- Stops large sheet-steel covers from drumming and bowing when a hand presses them. It lies across the inside of each cover.
- Covers, all 1.9 mm steel: a front door 900 × 820 and a cabinet door 900 × 1,075 with two each, and a rear panel 930 × 614 with one.
- The doors have folded rims, 19.1 deep inside, which close onto foam; nothing may stand above them.
- Touch latches, 18 across, meet the front door 394 from its middle.
- Behind the rear panel, frame posts begin 412 from its middle. The panel's air slots leave a plain band from 139 to 397 above its lower edge.
- The outside of each cover must stay free of screw heads.
- Indoors.
- Five per machine, 200 a year; one design for all places.

Height stiffens a thin cover far more cheaply than thickness, so this is a top-hat section, laser-cut and folded from 1.21 mm DC01.

The crown is 50 mm wide and stands 15 mm high, 4.1 mm below the doors' rims, so the rims always meet the foam first. Its second moment of area is about 5,100 mm⁴, mostly from the crown (60.5 × 5.9²) and the brims (41.7 × 7.9²). The 410 mm of door face that it supports has only 410 × 1.9³ / 12 = 234 mm⁴.

Two brims of 16 mm lie flat on the cover. Spot welds through them leave no screw heads outside, and the brims are wide enough for the electrodes.

At 700 mm long it ends 35 mm short of the front door's latches and 62 mm short of the posts behind the rear panel. Overall it is 82 mm wide and fits the plain band between the air slots. One length therefore serves all five places.

The model, in FreeCAD:

```python
"""Door stiffener."""

import math

import FreeCAD as App
import Part
from FreeCAD import Vector

STIFFENER_L, STIFFENER_W, STIFFENER_H, STIFFENER_BRIM, STIFFENER_T = 700, 50, 15, 16, 1.21


def outline(x, points):
    """A closed, square-cornered outline at x through (y, z) or (y, z, corner radius)."""
    corners = [Vector(x, p[0], p[1]) for p in points]
    edges = []
    ends = []
    for i, corner in enumerate(corners):
        if len(points[i]) == 2:
            ends.append((corner, corner))
            continue
        radius = points[i][2]
        back = (corners[i - 1] - corner).normalize() * radius
        ahead = (corners[(i + 1) % len(corners)] - corner).normalize() * radius
        ends.append((corner + back, corner + ahead))
    for i, (start, end) in enumerate(ends):
        edges.append(Part.LineSegment(ends[i - 1][1], start).toShape())
        if len(points[i]) == 3:
            corner = corners[i]
            middle = corner + (start + end - corner * 2) * (1 - math.sqrt(0.5))
            edges.append(Part.Arc(start, middle, end).toShape())
    return Part.Face(Part.Wire(edges))


t, half, brim = STIFFENER_T, STIFFENER_W / 2, STIFFENER_W / 2 + STIFFENER_BRIM
right = [(half - t, STIFFENER_H - t, t), (half - t, 0, 2 * t), (brim, 0), (brim, t), (half, t, t), (half, STIFFENER_H, 2 * t)]
profile = outline(-STIFFENER_L / 2, right + [(-p[0], *p[1:]) for p in right[::-1]])
stiffener = profile.extrude(Vector(STIFFENER_L, 0, 0))

result = stiffener
Part.show(result)
```
